A laboratory measuring cylinder needs a base that keeps its tall barrel upright on the bench. Heights are from the bench, on the barrel's axis.

- The barrel is borosilicate glass 3.3. Its closed lower end is 64 mm across where it meets the base, at 16 mm height, and its flank there leans inwards by 3° going up. The end is soft when the two meet and takes the base's shape.
- The barrel's inner floor lies at 19 mm.
- The joint is permanent, with no trapped air and no crevice.
- Barrel and contents weigh up to 1.5 kg, centred 202 mm up. The assembly must not topple on a 15° slope or rock on a flat bench.
- At most 130 mm across and 200 g.
- Steam at 121 °C, dry heat at 250 °C, solvents and bleach.
- 30,000 a year.

The joint must survive 250 °C without a crevice, so I fuse the base to the barrel and use the same borosilicate glass 3.3, which shrinks alike. For 30,000 a year a hot gob is pressed upside down between an iron die and a plunger.

The disc is 116 mm across with a 7 mm brim and 3° of draft. A shallow cone rises to the 64 mm neck, whose draft matches the barrel's flank. The top is domed by 0.8 mm, so the soft barrel touches the middle first and pushes the air out.

Solid, the piece would weigh about 262 g. A hollow 11 mm deep, 98 mm across at its mouth and 50 mm at its top before rounding, brings it to about 153 g. It also leaves about 8 mm of glass under the liquid, close to the brim's thickness.

What remains on the bench is a flat ring with an outer radius of 55.9 mm. With the combined centre of mass at about 184 mm, it tips near 17°.

CAD program (FreeCAD, mm):

```python
"""Foot."""

import math

import FreeCAD as App
import Part
from FreeCAD import Vector

WAIST_D = 64
CROWN_H = 0.8  # the foot's domed top meets the soft floor in its middle first and drives the air out
FOOT_D = 116
FOOT_H = 16
FOOT_DRAFT = 3
BRIM_T = 7
BRIM_R = 2
CONE_D = 100
NECK_H = 2.5
NECK_R = 3
HOLLOW_D = 98  # leaves an outer ring to stand on
HOLLOW_TOP_D = 50
HOLLOW_H = 11  # keeps the fused base about as thick as the brim
HOLLOW_BLEND = 10
DRAFT = math.tan(math.radians(FOOT_DRAFT))

hollow = [(HOLLOW_TOP_D / 2, HOLLOW_H), (HOLLOW_D / 2, 0)]
brim = [(FOOT_D / 2, 0), (FOOT_D / 2 - BRIM_T * DRAFT, BRIM_T), (CONE_D / 2, BRIM_T)]
neck = [(WAIST_D / 2 + NECK_H * DRAFT, FOOT_H - NECK_H)]

hollow_top = Vector(0, 0, HOLLOW_H)
crown_top = Vector(0, 0, FOOT_H + CROWN_H)
waist = Vector(WAIST_D / 2, 0, FOOT_H)

corners = [Vector(x, 0, z) for x, z in hollow + brim + neck]
radii = [HOLLOW_BLEND] * len(hollow) + [BRIM_R] * len(brim) + [NECK_R] * len(neck)

# half section with its corners rounded, from the hollow's middle out and up to the waist
edges = []
last = hollow_top
for before, corner, after, radius in zip([hollow_top] + corners, corners, corners[1:] + [waist], radii):
    back = (before - corner).normalize()
    ahead = (after - corner).normalize()
    half_angle = back.getAngle(ahead) / 2
    start = corner + back * (radius / math.tan(half_angle))
    end = corner + ahead * (radius / math.tan(half_angle))
    middle = corner + (back + ahead).normalize() * (radius / math.sin(half_angle) - radius)
    edges.append(Part.LineSegment(last, start).toShape())
    edges.append(Part.Arc(start, middle, end).toShape())
    last = end
edges.append(Part.LineSegment(last, waist).toShape())

# the crown is level at the axis
crown_r = ((WAIST_D / 2) ** 2 + CROWN_H**2) / (2 * CROWN_H)
crown_x = WAIST_D / 4
crown_z = FOOT_H + CROWN_H - crown_r + math.sqrt(crown_r**2 - crown_x**2)
edges.append(Part.Arc(waist, Vector(crown_x, 0, crown_z), crown_top).toShape())
edges.append(Part.LineSegment(crown_top, hollow_top).toShape())

section = Part.Face(Part.Wire(edges))
foot = section.revolve(Vector(0, 0, 0), Vector(0, 0, 1), 360)

result = foot
Part.show(result)
```
